Three screws hold the outer disc of each front wheel on a pool robot. I'd like a small cap that hides each screw and keeps grit out of its recess.

Each recess is round, 12.0 mm across at the mouth, 11.7 at the floor and 4 mm deep, in a raised pad 19.5 mm across. The screw's head lies on the floor of the recess, 6.6 mm across and 2.9 high. The cap must stay in while the wheel turns at 24 rpm and scrapes along pool walls, yet come out by hand tool when a tyre is changed, and go back in again. It lives in chlorinated water and sun. We need 120,000 a year.

The cap has to grip without a catch and survive being prised out, so it is a soft TPE moulding held by its own squeeze.

The plug is 12.8 mm across for the 12 mm recess, 0.8 tight. Its end tapers to 11.6 mm, so it starts by hand. It is hollow, with a 2.2 mm wall. That lets it give as it goes in, and its 8.4 mm bore, once squeezed, still clears the screw's head by about 0.4 mm all round. At 3.8 mm long it stops just short of the recess's floor.

The top is a plain disc, 2 mm thick and 19.5 mm across to match the pad, with its upper edge bevelled so that it catches less on the wall. There are no undercuts, so a simple two-plate mould with many cavities makes it.

The part in CadQuery (millimetres):

```python
"""Screw cap."""

import cadquery as cq

SMALL_CAP = (19.5, 12)
CAP_SQUEEZE, CAP_WALL = 1 / 15, 2.2  # by which a wheel cap's plug is moulded larger than its socket, and the plug's wall


def turned(*profile):
    """A solid of revolution about z through (radius, z) corners."""
    return cq.Workplane("XZ").polyline(profile).close().revolve(360, (0, 0), (0, 1))


def wheel_cap(d, hole):
    r = hole / 2 * (1 + CAP_SQUEEZE)
    return turned(
        (0, 2),
        (d / 2 - 0.4, 2),
        (d / 2, 1.6),
        (d / 2, 0),
        (r, 0),
        (r, -2.6),
        (hole / 2 - 0.2, -3.8),
        (r - CAP_WALL + 0.1, -3.8),
        (r - CAP_WALL, 0),
        (0, 0),
    )


result = wheel_cap(*SMALL_CAP)
```
